- Carries a robot's lidar, three depth cameras and their USB hub as one unit that is drawn out forwards for service.
- Datum: robot centre on the floor, y rearward. It rests on a plate whose top is at z 240.
- Plate: shoulder screws, 7 mm shoulder, 2.2 mm under the head, at (±102, −186); M5 threads at (±62, −44), reached from above. A notch 60 mm wide, open to the front, runs back to y −78 and clears the lidar and the hub's screws.
- Lidar: hangs with its top at z 240; M3 at (±16, −228) and (±16, −204).
- Hub: 96 × 40 × 14 at (0, −88), M3 at x ±16, screwed from below.
- Cameras: window points at (±127, −246, 277), turned 22 degrees outward, and at (0, −268, 240.5), looking 38 degrees forward of straight down. Backs 18 behind those points, M3 at ±22.5, a 12.4 × 6.5 plug in the middle.
- A circuit board begins at y −29; the deck's ribs are at z 288.
- Total carried: 0.34 kg. Aim must survive knocks.
- Dry inside; 2,000 a year.

The lidar and the cameras have to keep their aim to one another, so they and the hub share one piece of 2 mm steel sheet, laser-cut, bent and zinc plated. Three tabs, 58 mm wide, stand at the cameras' angles. Each has an 18 mm notch open at the top, so a camera lifts off with its plug in.

To come out forwards, the bracket has two slots that open to the rear and slide under the shoulder screws' heads. They are 0.2 mm wider than the shoulders, with flared mouths. They locate the front and hold it down where no tool reaches. Only the two M5 screws in the tail need undoing.

The tail is long and thin, so its sides are bent up 14 mm, which keeps the sheet from flexing. It ends at y −34, 5 mm short of the circuit board. An oblong hole behind the lidar passes its lead.

The model, in CadQuery:

```python
"""Sensor bracket. A drawer for the lidar, the three depth cameras and their hub; no cover touches it. Two shoulder screws locate it and hold it down in front,
and the two screws in its flanged tail are reached from above. Each camera's tab is notched for its plug."""

import math
import cadquery as cq

SHEET = 2  # brackets, bent at a radius of one thickness
CLEAR = {3: 3.4, 3.5: 3.9, 4: 4.5, 5: 5.5, 6: 6.6, 8: 9}
LIDAR_Y = -218
EYE_AT = (127, -246, 277)
EYE_YAW = 22
CHIN_AT = (0, -268, 240.5)
CHIN_TILT = 38
DEPTH_CAMERA_BACK = 18
DEPTH_SCREW_X = 22.5
USB_NOTCH = (18, 11)
UPPER_T = 5
UPPER_Z = 235
UPPER_TOP = UPPER_Z + UPPER_T
FRONT_WINDOW_Y = -152
SENSOR_GUIDES = [(-102, -186), (102, -186)]
GUIDE_D = 7
GUIDE_PLAY = 0.1
SENSOR_SCREWS = [(-62, -44), (62, -44)]
SENSOR_TAIL_X, SENSOR_TAIL_Y, SENSOR_WING_Y, SENSOR_FLANGE_H = 80, -34, -164, 14
HUB_Y = -88
HUB_SCREW_X = 16
LIDAR_SCREWS = [(x, LIDAR_Y + y) for y in (-10, 14) for x in (-16, 16)]
yaw, tilt = math.radians(EYE_YAW), math.radians(CHIN_TILT)
EYE = cq.Plane(EYE_AT, (math.cos(yaw), math.sin(yaw), 0), (math.sin(yaw), -math.cos(yaw), 0))
CHIN = cq.Plane(CHIN_AT, (1, 0, 0), (0, -math.sin(tilt), -math.cos(tilt)))


def folded(line, width, at=(0, 0, 0), yaw=0):
    """A strip of bent sheet with that middle line (y, z), centred on a point and turned about z."""
    start, bend, end = [cq.Vector(*p) for p in line]
    before, after = (bend - start).normalized(), (end - bend).normalized()
    cos, sin = before.dot(after), before.cross(after).Length
    # from the middle line to the inside of the bend
    scale = SHEET / 2 / sin
    first = (after - before * cos) * scale
    middle = (after - before) * scale
    last = (after * cos - before) * scale
    inner, outer = bend + middle, bend - middle
    section = [start + first, inner, end + last, end - last, outer, start - first]
    return (
        cq.Workplane("YZ")
        .polyline([(p.x, p.y) for p in section])
        .close()
        .extrude(width / 2, both=True)
        .edges(cq.selectors.NearestToPointSelector((0, inner.x, inner.y)))
        .fillet(SHEET)
        .edges(cq.selectors.NearestToPointSelector((0, outer.x, outer.y)))
        .fillet(2 * SHEET)
        .rotate((0, 0, 0), (0, 0, 1), yaw)
        .translate(at)
    )


def opposite(plane):
    """The same place on the other side of the robot, for a piece that is its own mirror image."""
    return cq.Plane(
        (-plane.origin.x, plane.origin.y, plane.origin.z),
        (plane.xDir.x, -plane.xDir.y, -plane.xDir.z),
        (-plane.zDir.x, plane.zDir.y, plane.zDir.z),
    )


DEPTH_PLANES = (opposite(EYE), CHIN, EYE)

low, back = UPPER_TOP + SHEET / 2, DEPTH_CAMERA_BACK + SHEET / 2
root = [EYE.toWorldCoords((u, 0, -DEPTH_CAMERA_BACK - 6)) for u in (-31, 31)]
chin = CHIN.toWorldCoords((0, 0, -back))
knee, tip = chin - CHIN.yDir * ((chin.z - low) / CHIN.yDir.z), chin + CHIN.yDir * 7
tail, (notch_w, notch_h) = SENSOR_TAIL_X - 3 * SHEET, USB_NOTCH
wing_x = root[1].x - 18

# the flat sheet, from its right half
bracket = (
    cq.Workplane("XY", origin=(0, 0, UPPER_TOP))
    .polyline(
        [
            (0, knee.y + 3),
            (35, knee.y + 3),
            *((p.x, p.y) for p in root),
            (wing_x, SENSOR_WING_Y),
            (tail, SENSOR_WING_Y),
            (tail, SENSOR_TAIL_Y),
            (0, SENSOR_TAIL_Y),
        ]
    )
    .close()
    .extrude(SHEET)
    .edges(cq.selectors.NearestToPointSelector((wing_x, SENSOR_WING_Y, low)))
    .fillet(4)
    .mirror("YZ", union=True)
)

openings = (
    cq.Workplane("XY", origin=(0, 0, UPPER_TOP))
    .pushPoints([(0, FRONT_WINDOW_Y)])
    .slot2D(50, 24)
    .extrude(SHEET)
)
bracket = bracket.cut(openings)

# each guide slides onto a shoulder screw, with a lead-in at its mouth
r = GUIDE_D / 2 + GUIDE_PLAY
for x, y in SENSOR_GUIDES:
    guide_slot = (
        cq.Workplane("XY", origin=(0, 0, UPPER_TOP))
        .moveTo(x + r, y)
        .lineTo(x + r, SENSOR_WING_Y - 6)
        .lineTo(x + r + 3, SENSOR_WING_Y + 1)
        .lineTo(x - r - 3, SENSOR_WING_Y + 1)
        .lineTo(x - r, SENSOR_WING_Y - 6)
        .lineTo(x - r, y)
        .threePointArc((x, y - r), (x + r, y))
        .close()
        .extrude(SHEET)
    )
    bracket = bracket.cut(guide_slot)

hub_screws = [(hand * HUB_SCREW_X, HUB_Y) for hand in (-1, 1)]
for places, d in ((SENSOR_SCREWS, CLEAR[5]), (LIDAR_SCREWS + hub_screws, CLEAR[3])):
    bracket = bracket.cut(
        cq.Workplane("XY", origin=(0, 0, UPPER_TOP)).pushPoints(places).circle(d / 2).extrude(SHEET)
    )

# the flanges of the tail and the tabs of the cameras
flange, length = SENSOR_TAIL_X - SHEET / 2, SENSOR_TAIL_Y - SENSOR_WING_Y - 4
for turn in (-90, 90):
    bracket = bracket.union(
        folded(
            [(tail - 4, low), (flange, low), (flange, UPPER_TOP + SENSOR_FLANGE_H)],
            length,
            (0, SENSOR_TAIL_Y - length / 2, 0),
            turn,
        )
    )
bracket = bracket.union(folded([(knee.y + 5, low), (knee.y, low), (tip.y, tip.z)], 58))
for hand in (-1, 1):
    bracket = bracket.union(
        folded(
            [(back + 9, low), (back, low), (back, EYE_AT[2] + 8)],
            58,
            (hand * EYE_AT[0], EYE_AT[1], 0),
            hand * EYE_YAW,
        )
    )

# screw holes and plug notch of a camera, in the camera's own frame
screws = (
    cq.Workplane("XY", origin=(0, 0, -back - SHEET / 2))
    .pushPoints([(-DEPTH_SCREW_X, 0), (DEPTH_SCREW_X, 0)])
    .circle(CLEAR[3] / 2)
    .extrude(SHEET)
)
notch = (
    cq.Workplane("XY")
    .box(notch_w, 2 * notch_h, SHEET)
    .edges("|Z")
    .fillet(2)
    .translate((0, notch_h / 2, -back))
)
for plane in DEPTH_PLANES:
    for tool in (screws, notch):
        for solid in tool.solids().vals():
            bracket = bracket.cut(cq.Workplane(obj=solid.moved(cq.Location(plane))))

result = bracket
```
